Operators watch moving wafers through a hand-operated sliding window, which is also the guard that keeps them out, and this part is its clear pane. Four aluminium bars frame a clear opening 516 mm wide and 630 mm high; each has a groove 7 mm wide and 6.5 mm deep in its inner face, centred on the pane's plane, and a rubber strip must fit between pane and groove. Someone may lean on the middle with 200 N, the room stays at 20 to 24 °C, the air inside is ISO class 5, both faces are wiped weekly with dilute alcohol, and 20 panes are needed a year.

The pane must stay in its frame when leaned on, weigh little, and not gather dust beside wafers. Polycarbonate does not break into shards, and a dissipative grade does not hold the charge that attracts particles. At 526 × 640 × 5 mm it weighs 2.0 kg; glass of that size would weigh 4.2 kg, in a window moved by hand.

The 5 mm thickness leaves 1 mm for rubber on each side in the 7 mm groove. Simple plate theory gives a sag of 0.0135 × 200 × 516² / 27,800 N mm = 26 mm under 200 N, which overstates it, since a pane bent that far also stiffens in tension. Even so, each long edge would draw in by only about 1.7 mm, and 5 mm sits in the groove.

Another 1.5 mm remains behind each edge for rubber and for thermal growth. The outline is a plain rectangle without holes, routed from sheet. Resistance to the weekly wipe is still to be tested.

The part in OpenSCAD (millimetres):

```openscad
// Window pane.

$fn = 96;

PANE_T = 5;
WINDOW_X = [42, 608];
WINDOW_Z = [893, 1573];
SASH = [25, 20];
SASH_BITE = 5;

margin = 2 * (SASH[0] - SASH_BITE);

function span(extent) = extent[1] - extent[0];

cube([span(WINDOW_X) - margin, PANE_T, span(WINDOW_Z) - margin], center = true);
```
